Rear housing of a robot's touch screen. Origin: middle of the bezel's lower edge, level with the glass's face; "up" runs along the glass, "depth" behind its face.

- It closes a bezel of 264 × 163 mm with a 2.4 mm rim, on bosses ending at depth 10.8. Screws: ±122 across, 25 and 138 up.
- Inside, a 112 × 64 mm computer board, giving off 5 W, sits with its back at depth 20. Screws: ±52 across, 53.5 and 109.5 up.
- The head mounts on a steel bracket at depth 51.5 by four M4 screws, ±26 across, 47 and 71 up. This mounting passes an opening 83 mm wide and, square to the glass, clear from 34 to 82 mm up.
- A snap-in 12-pole socket, for a 22.2 × 7.2 mm cut-out, sits in the mounting's middle, 58 up. Its plug comes from behind, through a window of 32 × 28 mm in the bracket, and needs finger room.
- Guests push the glass's top edge, 160.4 mm up, with up to 50 N.
- One per robot, 2,000 a year.

The push decides the neck. It tips the head about the neck's upper edge, 81 mm up: 50 × 79.4 = 4.0 N m, or about 54 N on each lower screw. Threaded inserts of M4 × 8 in 9.5 mm bosses take that, and the screws can be undone often. The neck is 80 × 46 mm, which passes the opening.

PC-ABS is tougher than plain ABS for a part that people lean on. The wall is about 2.2 mm.

A flat edge of 259 × 158 mm drops inside the bezel's rim. From it a dome rises to depth 31, which leaves almost 9 mm behind the board for its leads. Thirteen slots of 22 × 2 mm in the dome let the warm air out, about 560 mm² in all.

The socket sits in a well of 32 × 20 mm, 6 mm deep in the neck's end, so the plug starts inside the neck and fingers reach its latch.

The gate is on the lower edge, which the bezel hides.

The model, in build123d:

```python
"""Head back. y runs up the glass and z out of its face, toward the guest: a depth is -z, and UP and DOWN point along z, not along the glass."""

import math
from build123d import *

WALL = 3
HEAD_W, HEAD_H, HEAD_T, HEAD_R, HEAD_RIM = 264, 163, 13, 13, 2.4
HEAD_STANDOFF = 47.5
HEAD_WALL = 2.2
DOME_DEPTH = 31
NECK_W, NECK_H, NECK_V, NECK_DEPTH = 80, 46, 58, HEAD_STANDOFF + WALL + 1
NECK_SCREWS = [(x, v) for v in (47, 71) for x in (-26, 26)]
NECK_WELL_W, NECK_WELL_H, NECK_WELL_DEPTH = 32, 20, 6
HEAD_SOCKET_W = 22
HEAD_SOCKET_H = 7
CASE_SCREWS = [(x, v) for v in (25, HEAD_H - 25) for x in (-122, 122)]
TABLET_SCREWS, TABLET_DEPTH = [(x, HEAD_H / 2 + v) for v in (-28, 28) for x in (-52, 52)], 20
UP = (0, 0, 1)
DOWN = (0, 0, -1)


def tan(degrees):
    return math.tan(math.radians(degrees))


def outline(corners, close=True):
    """Straight lines through corners (x, y) or (x, y, radius)."""
    points, spans = [Vector(*c[:2]) for c in corners], []
    for k, corner in enumerate(corners):
        here = points[k]
        if len(corner) == 2:
            spans.append((here, None, here))
            continue
        back, on = (points[k - 1] - here).normalized(), (points[(k + 1) % len(points)] - here).normalized()
        half = math.acos(back.dot(on)) / 2
        reach = corner[2] / math.tan(half)
        spans.append((here + back * reach, here + (back + on).normalized() * corner[2] * (1 / math.sin(half) - 1), here + on * reach))
    edges = []
    for k, (start, middle, end) in enumerate(spans):
        if middle is not None:
            edges.append(Edge.make_three_point_arc(start, middle, end))
        following = spans[(k + 1) % len(spans)][0]
        if (close or k + 1 < len(spans)) and (following - end).length > 1e-6:
            edges.append(Edge.make_line(end, following))
    return Wire(edges)


def mirrored(half):
    """Corners of a figure that is symmetric about x = 0, from those of its right half."""
    return [*half, *((-c[0], *c[1:]) for c in reversed(half))]


def pin(point, way, d, length, draft=0.0):
    """A cylinder from a point along a way, or a cone that widens by the draft."""
    plane = Plane(origin=point, z_dir=way)
    if draft:
        return Solid.make_cone(d / 2, d / 2 + length * tan(draft), length, plane)
    return Solid.make_cylinder(d / 2, length, plane)


def oblong(w, h, r):
    return outline(mirrored([(w / 2, -h / 2, r), (w / 2, h / 2, r)]))


def tapered(plane, w, h, r, z0, z1, draft):
    """A rounded oblong of w by h on the plane, which widens along the plane's normal."""
    grown = [(z, z * tan(draft)) for z in (z0, z1)]
    return Solid.make_loft([plane.offset(z) * oblong(w + 2 * g, h + 2 * g, r + g) for z, g in grown], ruled=True)


def head_plane(depth, v=HEAD_H / 2):
    return Plane((0, v, -depth))


def head_outline(inset, z0, z1, draft):
    return tapered(head_plane(0), HEAD_W - 2 * inset, HEAD_H - 2 * inset, HEAD_R - inset, z0, z1, draft)


BACK_DEPTH = HEAD_T - HEAD_WALL


def head_bulge(inset):
    """The dome over the computer board, and the neck with a well for its socket"""
    rows = [(BACK_DEPTH + 1, 222, 132, 24), (DOME_DEPTH, 176, 100, 20)]
    with BuildPart() as bulge:
        add(Solid.make_loft([head_plane(depth - inset) * oblong(w - 0.9 * inset, h - 0.9 * inset, r - 0.45 * inset) for depth, w, h, r in rows], ruled=True))
        fillet(bulge.edges().group_by(Axis.Z)[0], 8 - inset)
        add(tapered(head_plane(NECK_DEPTH, NECK_V), NECK_W - 2 * inset, NECK_H - 2 * inset, 10 - inset, inset, NECK_DEPTH - DOME_DEPTH + 8, 1))
        add(tapered(head_plane(NECK_DEPTH, NECK_V), NECK_WELL_W + 2 * inset, NECK_WELL_H + 2 * inset, 3 + inset, -1, NECK_WELL_DEPTH + inset, -2), mode=Mode.SUBTRACT)
    return bulge.part


with BuildPart() as back:
    add(head_outline(HEAD_RIM + 0.1, -HEAD_T, -BACK_DEPTH, 0))
    add(head_bulge(0))
    add(head_bulge(HEAD_WALL), mode=Mode.SUBTRACT)
    for x, v in NECK_SCREWS:
        add(pin((x, v, 8 - NECK_DEPTH), DOWN, 9.5, 7, 1))
        add(pin((x, v, -NECK_DEPTH), UP, 5, 8), mode=Mode.SUBTRACT)
    for x, v in TABLET_SCREWS:
        add(pin((x, v, -TABLET_DEPTH), DOWN, 6, DOME_DEPTH - TABLET_DEPTH - 1, 1))
        add(pin((x, v, -TABLET_DEPTH), DOWN, 2.3, DOME_DEPTH - TABLET_DEPTH - HEAD_WALL), mode=Mode.SUBTRACT)
    add([pin((x, v, -HEAD_T), UP, 3.2, HEAD_WALL) for x, v in CASE_SCREWS], mode=Mode.SUBTRACT)
    with BuildSketch(head_plane(NECK_DEPTH - NECK_WELL_DEPTH, NECK_V)):
        Rectangle(HEAD_SOCKET_W + 0.2, HEAD_SOCKET_H + 0.2)  # panel cut-out of a 12-pole Micro-Fit 3.0 housing
    extrude(amount=HEAD_WALL, mode=Mode.SUBTRACT)
    with BuildSketch(head_plane(DOME_DEPTH, HEAD_H - 55)):
        with GridLocations(6, 1, 13, 1):
            SlotOverall(22, 2, rotation=90)
    extrude(amount=HEAD_WALL, mode=Mode.SUBTRACT)

result = back.part
```
